- Terminal bar for the earth wires of eight branch circuits, in an indoor panel board; 1,000 a year.
- Wires: one to a terminal, copper, up to 6 mm², entering from the side. Solid and ordinary stranded wire must fit. In a fault the bar must carry at least what one such wire can.
- Clamping: M3 x 8 pan-head screws, heads 5.6 mm across, driven from the front.
- Mount: the front of a copper earth strip 12 wide, which has a single M3 threaded hole. That hole is the datum.
- Room along the strip: 61 mm below the datum, where a cable lug begins, and 63 above, where a stud's washer begins.

Eight wires need eight separate clamps on one short bar. I saw it from 6 x 10 brass flat and drill and tap it on a mill; C360 cuts cleanly and holds a small thread.

The terminals are 6.5 apart, which leaves 0.9 mm between the screws' heads. Four lie on each side of a central 3.4 mm hole, so one M3 screw in the middle holds the bar. With 4 mm beyond the last terminals it is 60 long, about half the room.

Wires enter 3.5 mm cross holes; a solid 6 mm² wire is 2.8 thick. The holes are centred 4 above the strip, which leaves 2.25 of brass under the wire and 4.25 above it, or eight turns of M3. An 8 mm screw is longer than the 7.75 mm down to the floor of the hole, so thin wires are clamped too.

At a terminal 26 mm² of brass remains. At about a quarter of copper's conductivity, that equals nearly 7 mm² of copper, more than the wire.

CAD program (build123d, mm):

```python
"""Long earth bar."""

from build123d import *

WAY_BAR, WAY_PITCH, WAY_END, WAY_BORE, WAY_BORE_HEIGHT = (6, 10), 6.5, 4, 3.5, 4
LONG_BAR_WAYS = 8
WAY_THREAD = 3
CLEAR = {3: 3.4, 5: 5.5, 6: 6.6}
ON = (Align.CENTER, Align.CENTER, Align.MIN)


def ways(count):
    """Places of the terminals to both sides of a bar's fixing screw."""
    return [k * WAY_PITCH for k in range(-count // 2, count // 2 + 1) if k]


count = LONG_BAR_WAYS

width, height = WAY_BAR
with BuildPart() as bar:
    Box(width, count * WAY_PITCH + 2 * WAY_END, height, align=ON)
    Hole(CLEAR[WAY_THREAD] / 2)
    with Locations(*[(0, y, WAY_BORE_HEIGHT) for y in ways(count)]):
        Cylinder(WAY_BORE / 2, width, rotation=(0, 90, 0), mode=Mode.SUBTRACT)
        Cylinder(WAY_THREAD / 2, height, align=ON, mode=Mode.SUBTRACT)

result = bar.part
```
